Upper half of a slide-in drone battery's case, joined for good to a tray at z 27.7. Datum in mm: x from the centreline, y aft, z up.

- Tray: its 1.0 wall follows x ±17.3 from y 48.4 to 124.6, then narrows through x ±15.3 at y 130.4 to x ±10 at y 137.2, where it is 1.2 thick. Tongues inside its rear corners stand up to z 29.1 and locate the lid.
- Tunnel: its roof is at z 38.3 at y 125 and falls 0.52° forward. The pack stops on the drone's tail face, y 124, which is solid beside x ±20.4, z 28 to 36.
- Cells: 32.2 wide, y 55.4 to 122.4, top at z 35.6; the stack may swell by 1.6, and has 1.0 of foam within it.
- Socket: 14 x 5, centred on the joint at the front, to y 53.2.
- Circuit board: 28 x 16 x 0.8, upright at y 128.8, centred on the joint.
- Button: 5.0 across, through the rear wall on the joint.

In a crash the cells push forward on the lid with 35 N, and mustn't reach the socket. Flame class V-0. 100,000 a year.

The lid must be thin, yet leave the cells room and keep them off the socket. PC-ABS meets the flame class in a grade listed V-0 at 1.0 mm or thinner; many are listed only from 1.5 mm. The lid is welded to the tray by ultrasound, without screws. A flat edge would spread the vibration over the wall's full 1.0 mm and wouldn't weld reliably. So a pointed bead runs along the edge's middle, 0.3 mm high and 0.35 mm wide, broken only by the openings for socket and button. It melts first, and flows into the joint.

Walls are 1.0 mm, and 1.2 mm at the rear end. The top slopes with the tunnel and stays 0.2 mm below its roof. That leaves 0.9 mm over the cells, which with the 1.0 mm of foam takes the swelling.

Between socket and cells stands a cross wall 1 mm thick and 25 mm wide, with a rounded root. Two ribs at x ±10 brace it against the front wall, so the 35 N goes into the case.

A flange 1.1 mm thick reaches to x ±20.9 just behind y 124 and stops the pack on the tail. Slots at the rear corners hold the board upright. Socket and button have half their openings here, so both are simply laid in before closing.

The model, in FreeCAD:

```python
"""Battery lid."""

import math
import FreeCAD as App
import Part
from FreeCAD import Vector

CORE_DRAFT = 0.6  # on ribs, bores and long cores
GLUE = 0.05  # bond line
SIDES = (1, -1)  # left, right
BOARD_T = 0.8
SEAM = 37.0  # underside of the drone's top shell, above the flange
TAIL = 124.0
TUNNEL = [(17.9, 17.1, 1.5), (20.35, 19.3, 1.5), (20.35, 35.3, 1.5), (17.9, 38.3, 1.5)]  # half section at the tail
TUNNEL_DRAFT = 0.52
PACK_FRONT, PACK_HALF, PACK_SEAM, PACK_WALL, PACK_END, PACK_PLAY = 48.4, 17.3, 27.7, 1.0, 137.0, 0.2
PACK_PLAN, END_WALL = [(PACK_HALF, PACK_FRONT, 2), (PACK_HALF, TAIL + 0.6, 6), (15.3, 130.4, 6), (10.0, PACK_END, 4)], 1.2
CELL_Y = 55.4
END_FOAM = (24.0, 15.0, 1.0)
CROSS_WALL_HALF = 12.5
GUSSET_X = 10.0
PACK_FLANGE, PACK_FILLET = (20.9, 1.1), (0.5, 1.3)  # half width and thickness; inside and outside the case's corners
WELD_BEAD = (0.35, 0.3, 27)  # width, height, lean of its sides in degrees; they leave a tip 0.04 wide
PLUG_W = 14.0
PLUG_H = 5.0
PACK_BOARD = (28.0, 16.0)
PACK_BOARD_Y = 129.6
BUTTON_D = 5.0


def spot(along, u, v, w):
    """A point of an outline (u, v) that lies at w along "x", "y" or "z"."""
    return Vector(*{"x": (w, u, v), "y": (u, w, v), "z": (u, v, w)}[along])


def outline(corners, w, along="z", inset=0.0):
    """A closed outline at level w through corners (u, v) or (u, v, radius), moved inward by inset."""
    points = [Vector(c[0], c[1], 0) for c in corners]
    ring = list(zip(points[-1:] + points[:-1], points, points[1:] + points[:1]))
    sense = math.copysign(1, sum(p.cross(q).z for _, p, q in ring))
    runs = []
    for (before, p, after), corner in zip(ring, corners):
        a, b = (p - before).normalize(), (after - p).normalize()
        inward = Vector(-a.y - b.y, a.x + b.x, 0) * (sense / (1 + a.dot(b)))
        p, turn = p + inward * inset, math.atan2(a.cross(b).z, a.dot(b))
        r = max(corner[2] - inset * sense * math.copysign(1, turn), 0.1) if len(corner) > 2 else 0
        reach, bulge = r * abs(math.tan(turn / 2)), r * (1 / math.cos(turn / 2) - 1)
        run = [p - a * reach, p + (b - a).normalize() * bulge, p + b * reach] if r else [p]
        runs.append([spot(along, q.x, q.y, w) for q in run])
    edges = []
    for run, following in zip(runs, runs[1:] + runs[:1]):
        if len(run) == 3:
            edges.append(Part.Arc(*run).toShape())
        if (following[0] - run[-1]).Length > 1e-6:
            edges.append(Part.LineSegment(run[-1], following[0]).toShape())
    return Part.Wire(edges)


def slab(corners, start, end, draft=0.0, along="z", inset=0.0):
    """An outline extruded from start to end; it narrows by the draft on its way."""
    first = outline(corners, start, along, inset)
    if not draft:
        return Part.Face(first).extrude(spot(along, 0, 0, end - start))
    return Part.makeLoft([first, outline(corners, end, along, inset + abs(end - start) * slope(draft))], True, True)


def slope(degrees):
    return math.tan(math.radians(degrees))


def rect(u0, u1, v0, v1, r=0):
    return [(u, v, r) if r else (u, v) for u, v in ((u0, v0), (u1, v0), (u1, v1), (u0, v1))]


def whole(half):
    """An outline from its half on the positive side."""
    return [*half, *((-c[0], *c[1:]) for c in reversed(half) if c[0])]


def sided(corners, side):
    return [(side * c[0], *c[1:]) for c in corners]


def taper(y):
    """How far the tunnel's faces have closed in at y."""
    return (TAIL + 1 - y) * slope(TUNNEL_DRAFT)


def pack_floor(y):
    """The pack's underside."""
    return TUNNEL[0][1] + PACK_PLAY + taper(y)


def pack_profile(inset=0.0):
    """The pack seen from the side: it tapers with its tunnel, and behind the drone's tail its underside rises."""
    low, high = pack_floor(TAIL - 1), TUNNEL[-1][1] - PACK_PLAY
    return slab([(40, pack_floor(40)), (TAIL - 1.3, low, 1.6), (TAIL + 0.4, low + 0.8, 2.6), (PACK_END + 1, low + 2.0, 4), (PACK_END + 1, high - 1.5, 4), (TAIL + 5, high + 0.03, 20),
                 (40, high - taper(40))], -25, 25, 0, "x", inset)


def pack_ports():
    """Openings along the seam for the socket and the button."""
    return [slab(rect(-PLUG_W / 2, PLUG_W / 2, PACK_SEAM - PLUG_H / 2, PACK_SEAM + PLUG_H / 2), PACK_FRONT - 2, PACK_FRONT + 2, 0, "y", -GLUE),
            Part.makeCylinder((BUTTON_D + 0.3) / 2, 3, Vector(0, PACK_END - 2, PACK_SEAM), Vector(0, 1, 0))]


def pack_corners(shape):
    """The loop of edges where the walls meet the roof."""
    far = [edge for edge in shape.Edges if min(abs(v.Z - PACK_SEAM) for v in edge.Vertexes) > 1]
    across = sorted((edge for edge in far if abs(edge.CenterOfMass.x) < 0.01), key=lambda edge: edge.CenterOfMass.y)
    return [edge for edge in far if not any(edge.isSame(other) for other in across[1:-1])]


def cross_wall(y):
    """A wall across the case, rounded at its root."""
    root = TUNNEL[-1][1] - PACK_PLAY - taper(y) - (PACK_WALL + 0.02)
    tip, half = PACK_SEAM + 0.15, PACK_WALL / 2
    foot = half + abs(root - tip) * slope(CORE_DRAFT)
    flank = [(half, tip), (foot, root, PACK_FILLET[0]), (foot + 0.6, root + 0.06), (foot + 0.6, root + 1)]
    section = [(y + u, *rest) for u, *rest in whole(flank)]
    return slab(section, -15, 15, along="x").common(slab(rect(-CROSS_WALL_HALF, CROSS_WALL_HALF, y - 2, y + 2), tip, root + 1, -CORE_DRAFT))


plan = whole(PACK_PLAN)
room = slab(plan, PACK_SEAM - 0.2, PACK_SEAM + 11, CORE_DRAFT, inset=PACK_WALL)
room = room.common(pack_profile(PACK_WALL))
room = room.makeFillet(PACK_FILLET[0], pack_corners(room))
for side in SIDES:  # seats for the board's corners
    room = room.cut(slab(sided(rect(PACK_BOARD[0] / 2 - 1.6, 18, PACK_BOARD_Y - BOARD_T - 1, PACK_BOARD_Y + 1), side), PACK_SEAM + PACK_BOARD[1] / 2 - 2.5, PACK_SEAM + 11, -CORE_DRAFT))
# a braced wall stands between the cells and the socket, and takes their weight in a crash
wall = CELL_Y - END_FOAM[2]
room = room.cut(cross_wall(wall - 0.1 - PACK_WALL / 2))
for x in (GUSSET_X, -GUSSET_X):
    room = room.cut(slab(rect(x - PACK_WALL / 2, x + PACK_WALL / 2, PACK_FRONT, wall - 0.5), PACK_SEAM + 2, PACK_SEAM + 11, -CORE_DRAFT))
room = room.fuse(slab(rect(-PACK_BOARD[0] / 2, PACK_BOARD[0] / 2, PACK_BOARD_Y - BOARD_T, PACK_BOARD_Y), PACK_SEAM, PACK_SEAM + PACK_BOARD[1] / 2 + GLUE, inset=-GLUE)).removeSplitter()

x, y, r = PACK_PLAN[-1]
half = slab(whole([*PACK_PLAN[:-1], (x, y + END_WALL - PACK_WALL, r)]), PACK_SEAM, PACK_SEAM + 11, CORE_DRAFT)
half = half.common(pack_profile())
half = half.makeFillet(PACK_FILLET[1], pack_corners(half))
# this flange stops the pack on the tail
half = half.fuse(slab(rect(-PACK_FLANGE[0], PACK_FLANGE[0], TAIL + 0.02, TAIL + 0.02 + PACK_FLANGE[1], 0.4), PACK_SEAM + 0.3, SEAM - 0.4, CORE_DRAFT)).removeSplitter()
# this bead stands below the seam until the ultrasound melts it into the tray's edge
wide, high, lean = WELD_BEAD
bead = slab(plan, PACK_SEAM, PACK_SEAM - high, lean, inset=(PACK_WALL - wide) / 2)
bead = bead.cut(slab(plan, PACK_SEAM, PACK_SEAM - high, -lean, inset=(PACK_WALL + wide) / 2))
half = half.fuse(bead).removeSplitter()
half = half.cut(room)
for port in pack_ports():
    half = half.cut(port)

result = half.removeSplitter()
Part.show(result)
```
